- One half of the body that joins an underwater thruster's motor, crank and fin pivots to a strut. Five a year, fresh water, at most 0.6 kg.
- Datum: lower front corner of the joint face; x outward (to the left, seen from the front), y rearward, z up.
- Other half (30 mm thick) at x 0: 6 x 24 dowels at y, z = 25, 70 and 100, 70; M4 x 65 bolts at 12, 15 and 113, 15, their heads on this side and not standing out.
- Motor holder and bearing bracket on top, z 100: M3 screws at x, y = 3, 6 and 20.5, 76.5, entering up to 10; a 3 x 10 dowel at 14.5, 52, half in each piece.
- Strut below, z 0: M6 at x 12.5, y 32.5 and 92.5, entering 12.
- Pivot lug outside: foot 25 x 16, centred at y 15.4, z 33.5, its underside at x 24, its rear edge bent outward with an outer radius of 6; countersunk M3 screws at y 7.9 and 15.9, entering 9. The pivot pulls outward with up to 70 N at y 31.

The positions call for a solid piece about 125 x 100 mm. At 25 mm thick it weighs 0.44 kg in acetal; aluminium would weigh 0.84 kg and miss the limit. Acetal does not corrode, and it is milled from plate.

The lug's foot sits in a pocket 1 mm deep with 0.1 mm of play at its sides and front, so the pocket sets the pivot's height. The bent heel stays about 3 mm clear of the pocket's rear wall, so along y the countersunk screws place the lug. A 70 N pull acts 28 mm from the foot's front edge and puts about 130 N on the nearer screw. Over 9 mm of M3 thread, roughly 70 mm2, that is 2 MPa.

M3 threads are 11 mm deep and M6 threads 15 mm, each with 2.5 mm of run-out for the tap. The dowel holes are reamed 12.5 mm deep, so a 24 mm dowel cannot hold the halves apart. Counterbores 10 mm across and 7 mm deep hide the bolt heads and their washers.

The model, in build123d:

```python
"""Left block half. Here x runs inward: the body lies from x -25 to the joint face at 0, so the brief's x values are negative."""

from build123d import *

LINKAGE_Y = 31  # middle of the disc stack, the lugs and the fins
PIVOT_Z = 33.5
ROCKER_T = 6
END_PLAY = 0.1  # on each side of a rocker and of a link's liner
LEAD_IN = 0.3
M3 = 3
M3_CORE = 2.5
M4_CLEAR = 4.5
M6, M6_CORE = 6, 5
REAM_STOCK, REAM_RUN_OUT = 0.2, 1  # a blind reamed hole is drilled smaller and deeper
TAP_DEPTH, TAP_RUN_OUT = 11, 2.5  # blind M3 holes in the block
BLOCK_W, BLOCK_H = 55, 100
BLOCK_L = 125  # rear face
LEFT_T = 25
SEAM_X = LEFT_T - BLOCK_W / 2
BLOCK_CHAMFER = 0.5
BOLT_EDGE, BOLT_Z = 12, 15
BOLT_SPOTS = [(BOLT_EDGE, BOLT_Z), (BLOCK_L - BOLT_EDGE, BOLT_Z)]
BOLT_SINK_D, BOLT_SINK_DEPTH = 10, 7
DOWEL_D = 6
DOWEL_DEPTH = 12.5
DOWEL_EDGE, DOWEL_Z = 25, 70
DOWEL_SPOTS = [(DOWEL_EDGE, DOWEL_Z), (BLOCK_L - DOWEL_EDGE, DOWEL_Z)]
SEAT_DEPTH, SEAT_PLAY, SEAT_R = 1, 0.1, 3  # locates a lug's foot
MOUNT_W, MOUNT_L, MOUNT_DEPTH = 30, 60, 15  # four M6 in the underside, two in each half
STRIP_T = 3
LINK_OFFSET = ROCKER_T / 2 + END_PLAY + STRIP_T / 2  # a link lies on one side of its rocker, the lug on the other
LUG_W = 16
LUG_FOOT = 25
LUG_SCREWS = (12, 20)  # from the lug's back
LUG_BACK_Y = {side: LINKAGE_Y + side * LINK_OFFSET + STRIP_T / 2 for side in (-1, 1)}
DISC_T = 4
STACK_PITCH = 2 * LINK_OFFSET
STACK_L = 2 * STACK_PITCH + DISC_T
SHOULDER_Y = LINKAGE_Y + STACK_L / 2
FRONT_FLANGE_T = 0.8
NOSE_L = 2  # between the crank's front disc and its bearing
FRONT_BEARING_Y = SHOULDER_Y - STACK_L - NOSE_L
BRACKET_SCREW_X, BRACKET_SCREW_BACK = 5.5, 11
BRACKET_BACK_Y = FRONT_BEARING_Y - FRONT_FLANGE_T
MOTOR_FACE_Y = 69  # the gearbox face, in the motor holder
HOLDER_SCREW_X, HOLDER_SCREW_BACK = 23, 7.5  # behind the gearbox face, where a straight driver passes the casing
HOLDER_PIN_X, HOLDER_PIN_AHEAD = 17, 17  # ahead of the gearbox face
HOLDER_PIN_D = 3
HOLDER_PIN_DEPTH = 5.5
CLIP_X = 6
CLIP_Z = 45
CLIP_REACH = 9
CLIP_HOLE = (CLIP_X - SEAM_X, BLOCK_L, CLIP_Z + CLIP_REACH)
FROM_TOP = (Align.CENTER, Align.CENTER, Align.MAX)


def blind_hole(d, depth):
    """A flat-ended hole with its lead-in, at each current location."""
    Cylinder(d / 2, depth, align=FROM_TOP, mode=Mode.SUBTRACT)
    Cone(d / 2, d / 2 + LEAD_IN, LEAD_IN, align=FROM_TOP, mode=Mode.SUBTRACT)


def reamed_hole(d, depth):
    """A blind reamed hole over its drilled one, at each current location."""
    Cylinder((d - REAM_STOCK) / 2, depth + REAM_RUN_OUT, align=FROM_TOP, mode=Mode.SUBTRACT)
    blind_hole(d, depth)


def tapped_hole(d, core, depth):
    """A blind thread over its core hole, at each current location."""
    Cylinder(core / 2, depth + TAP_RUN_OUT, align=FROM_TOP, mode=Mode.SUBTRACT)
    Cylinder(d / 2, depth, align=FROM_TOP, mode=Mode.SUBTRACT)


def lug_seat(side):
    with BuildSketch() as seat:
        with Locations((LUG_BACK_Y[side] - LUG_FOOT / 2, PIVOT_Z)):
            RectangleRounded(LUG_FOOT + 2 * SEAT_PLAY, LUG_W + 2 * SEAT_PLAY, SEAT_R)
    return seat.sketch


def top_screws(side):
    """The bracket's and the holder's screw in the top of a half."""
    return [(side * BRACKET_SCREW_X - SEAM_X, BRACKET_BACK_Y - BRACKET_SCREW_BACK), (side * HOLDER_SCREW_X - SEAM_X, MOTOR_FACE_Y + HOLDER_SCREW_BACK)]


def top_dowel(side):
    return side * HOLDER_PIN_X - SEAM_X, MOTOR_FACE_Y - HOLDER_PIN_AHEAD


def mount_holes(side):
    return [(side * MOUNT_W / 2 - SEAM_X, (BLOCK_L + end * MOUNT_L) / 2, 0) for end in (-1, 1)]


side = -1
thickness = LEFT_T

outer = side * thickness
with BuildPart() as half:
    with BuildSketch(Plane.YZ):
        Rectangle(BLOCK_L, BLOCK_H, align=Align.MIN)
    extrude(amount=outer)
    chamfer(half.edges().filter_by(Axis.X, reverse=True), BLOCK_CHAMFER)
    with Locations(*[Plane((0, y, z), z_dir=(-side, 0, 0)) for y, z in DOWEL_SPOTS]):
        reamed_hole(DOWEL_D, DOWEL_DEPTH)
    with Locations(*[Plane((outer, y, z), z_dir=(side, 0, 0)) for y, z in BOLT_SPOTS]):
        Hole(M4_CLEAR / 2)
        if side < 0:
            blind_hole(BOLT_SINK_D, BOLT_SINK_DEPTH)
    extrude(Plane.YZ.offset(outer) * lug_seat(side), amount=SEAT_DEPTH, dir=(-side, 0, 0), mode=Mode.SUBTRACT)
    chamfer(half.faces().sort_by(Axis.X, reverse=side > 0)[0].inner_wires().sort_by(SortBy.LENGTH)[-1].edges(), LEAD_IN)
    with Locations(*[Plane((outer - side * SEAT_DEPTH, LUG_BACK_Y[side] - back, PIVOT_Z), z_dir=(side, 0, 0)) for back in LUG_SCREWS]):
        tapped_hole(M3, M3_CORE, TAP_DEPTH)
    with Locations(*[(x, y, BLOCK_H) for x, y in top_screws(side)]):
        tapped_hole(M3, M3_CORE, TAP_DEPTH)
    with Locations((*top_dowel(side), BLOCK_H)):
        reamed_hole(HOLDER_PIN_D, HOLDER_PIN_DEPTH)
    with Locations(*[Plane(at, z_dir=(0, 0, -1)) for at in mount_holes(side)]):
        tapped_hole(M6, M6_CORE, MOUNT_DEPTH)
    if side > 0:
        with Locations(Plane(CLIP_HOLE, z_dir=(0, 1, 0))):
            tapped_hole(M3, M3_CORE, TAP_DEPTH)

result = half.part
```
